This piece ends a drone's folding arm at the hinge. Datum: the upright hinge axis at arm height, with x outward along the arm.

- Arm: carbon tube, 40 mm outside and 37 mm inside, starting at x = 47. It comes drilled for rivets, 4.1 mm on each side at x = 77.
- Fork on the body: 42.6 mm between its cheeks, with a half-round bed of 42 mm bore from x = 22 to 40.
- Pins: two, 8 mm, reaching in from the cheeks to 14 mm above and below the datum. Flanged bronze bushes run on them, 11 mm outside and 6.5 mm long, with a 2.2 mm flange.
- A locking sleeve with an internal M50 x 2 thread screws along the arm. Locked, its thread spans x = 42 to 70; it backs off 18 mm to free the hinge.
- Motor cables pass through the middle while the arm folds 108°. A snap-in bush with a 25 mm flange guards them; it needs a 23 mm hole in a 3.5 mm wall, from x = 18 to 21.5.
- Peak lift: 140 N at x = 570.
- Outdoor use with chemicals; 1,600 a year.

Nearly every surface is round about the arm, so I turn it from 6061 bar at both ends, then mill the slot and flats and ream both ears in line.

A 24 mm slot leaves two ears, 7 mm thick, with outer faces 38 mm apart. With the bush flanges that makes 42.4 mm in the 42.6 mm fork. Cables run between the ears, so no pin crosses them. The 25 mm flange of their bush doesn't fit the 24 mm slot, so the bush must go in from the socket side, where the bore is 30 mm, before the tube is bonded. The knuckle is 41.6 mm across and clears its bed by 0.2 mm a side.

Behind the knuckle the wall is 2.8 mm. At x = 25 the lift makes 140 × 0.545 = 76 N m, which is about 25 MPa there. Just past the thread the wall is only 1.35 mm, and 70 N m gives about 40 MPa, even without the tube's help.

The M50 x 2 thread runs from x = 45 to 66. Beyond it the outside drops to 43 mm, so the sleeve can back off over it.

The tube is bonded 43 mm deep with a 0.15 mm glue line. Two 4.1 mm holes, one each side at mid-height, take blind rivets that hold the tube if the glue fails. They lie on the neutral axis of the lift's bending.

The model, in build123d:

```python
"""Hinge end."""

import math
from build123d import *

TUBE_D = 40
TUBE_FROM = 47
GLUE_LINE = 0.15
RIVET_HOLE = 4.1
ROOT_RIVET_X = 77
BLOCK = 60
LOCK_D = 50
LOCK_FROM = 45
LOCK_TO = 66
BUSH_D = 11
EAR_Z = 19
EAR_GAP = 24
KNUCKLE_BACK, KNUCKLE_D, KNUCKLE_SLOT, SOCKET_R, SOCKET_END = -12, 41.6, 18, 21.5, 90


def sin(angle):
    return math.sin(math.radians(angle))


def cos(angle):
    return math.cos(math.radians(angle))


def tan(angle):
    return math.tan(math.radians(angle))


def aim(at, way=(0, 0, 1)):
    """A place whose z points along way."""
    return Plane(Vector(at), z_dir=Vector(way)).location


def block(x0, x1, y0, y1, z0, z1):
    return Solid.make_box(abs(x1 - x0), abs(y1 - y0), abs(z1 - z0), Plane((min(x0, x1), min(y0, y1), min(z0, z1))))


def ring(points):
    return Wire.make_polygon([Vector(*p) for p in points])


def turned(profile, axis="Z"):
    """An outline of (radius, height), revolved."""
    if axis == "Z":
        return Solid.revolve(Face(ring([(r, 0, h) for r, h in profile])), 360, Axis.Z)
    return Solid.revolve(Face(ring([(h, r * cos(-45), r * sin(-45)) for r, h in profile])), 360, Axis.X)


def drilled(holes):
    """Holes (mouth, way, diameter, depth) as a twist drill leaves them."""
    return [turned([(0, 0), (d / 2, 0), (d / 2, depth), (0, depth + d / 2 / tan(59))]).moved(aim(at, way)) for at, way, d, depth in holes]


SIDES = (1, -1)
SOCKET_OUTSIDE = [(SOCKET_R - 0.4, SOCKET_END), (SOCKET_R, SOCKET_END - 2), (SOCKET_R, LOCK_TO + 1.3), (LOCK_D / 2 - 1.3, LOCK_TO + 1.3), (LOCK_D / 2, LOCK_TO)]
KNUCKLE_OUTSIDE = [(KNUCKLE_D / 2 - 1, KNUCKLE_BACK), (KNUCKLE_D / 2, KNUCKLE_BACK + 1), (KNUCKLE_D / 2, LOCK_FROM - 1.3), (LOCK_D / 2 - 1.3, LOCK_FROM - 1.3), (LOCK_D / 2, LOCK_FROM)]
SOCKET_BORE_R = TUBE_D / 2 + GLUE_LINE
KNUCKLE_INSIDE = [(SOCKET_BORE_R + 0.3, SOCKET_END), (SOCKET_BORE_R, SOCKET_END - 0.3), (SOCKET_BORE_R, TUBE_FROM), (18, TUBE_FROM), (18, 25), (15, 21.5), (EAR_GAP / 2 - 0.5, 21.5)]
SOCKET_RIVET_HOLES = [((ROOT_RIVET_X, s * SOCKET_R, 0), (0, -s, 0), RIVET_HOLE, 4) for s in SIDES]
FLAT_TO = 12

with BuildPart() as end:
    add(turned([*SOCKET_OUTSIDE, *KNUCKLE_OUTSIDE[::-1], (EAR_GAP / 2 - 0.5, KNUCKLE_BACK), *KNUCKLE_INSIDE[::-1]], "X"))
    add(block(KNUCKLE_BACK, KNUCKLE_SLOT, -30, 30, -EAR_GAP / 2, EAR_GAP / 2), mode=Mode.SUBTRACT)  # the loom passes between the ears
    add([block(KNUCKLE_BACK, FLAT_TO, -30, 30, s * EAR_Z, s * 30) for s in SIDES], mode=Mode.SUBTRACT)
    Cylinder(BUSH_D / 2, BLOCK, mode=Mode.SUBTRACT)
    add(drilled(SOCKET_RIVET_HOLES), mode=Mode.SUBTRACT)

result = end.part
```
